A steel belt comes up out of an oil tank wet on both sides, turns over a drum and comes down past the blades. One blade on each side takes the oil off; this is that blade.

Datum: the blade's foot, on its belt-side face.

- The belt is 25.4 mm wide, wanders by up to 1.6 mm to each side, and passes 18.1 mm from the datum, nearly upright.
- A guide holds the blade at 25 degrees from upright, leaning to the belt. The guide is 36.4 mm wide and 3.4 mm thick inside, with round ends and 33 mm of flat between them, and grips the lower 30 mm.
- The blade must keep touching as it wears, and if the belt runs a millimetre or two off its place.
- Light pressure: the belt slips on its drum at about 5 N.
- Changed by hand; mineral oil and coolant to 70 °C.
- Two in each machine, so 3,000 a year plus spares.

Constant touch calls for a blade that is its own spring. Nitrile stands the oil. At 80 Shore A and 3 mm thick it is stiff enough to stand up, yet bends under a light force.

The length sets the pressure. At 25 degrees, a 50 mm blade would reach 50 × sin 25° = 21.1 mm sideways. The belt is only 18.1 mm away, so it bends the tip back by 3 mm. That stroke takes up wear and a misplaced belt. I estimate the force at 0.4 N, still to be measured.

The width is 33 mm. The wandering belt sweeps 25.4 + 2 × 1.6 = 28.6 mm, so it never leaves the blade. Midway in the guide's gap, the round ends leave the blade's square edges 0.8 mm of play to each side; flat on a wall it has none, so it must not be made wider.

In its free state the part is a plain flat strip with square edges, cut from sheet on a steel-rule die. Fitted, its lower 19 mm stay straight and the rest curves by 11 degrees.

CAD program (build123d, mm):

```python
"""Wiper. As it sits, bent back by the belt."""

from math import radians
from build123d import *

WIPER_W, WIPER_L, WIPER_T = 33, 50, 3  # flat nitrile, 80 Shore A; free, its tip would stand 3 past the belt
FLEX, FLEX_R = 11, 160  # the belt bends it back by this angle, at this radius, and it presses with 0.4 N
WIPER_FOOT = WIPER_L - radians(FLEX) * (FLEX_R + WIPER_T / 2)  # what stays straight

with BuildPart() as wiper:
    Box(WIPER_W, WIPER_FOOT, WIPER_T, align=(Align.CENTER, Align.MIN, Align.MIN))
    revolve(wiper.faces().sort_by(Axis.Y)[-1], Axis((0, WIPER_FOOT, WIPER_T + FLEX_R), (1, 0, 0)), FLEX)

result = wiper.part
```
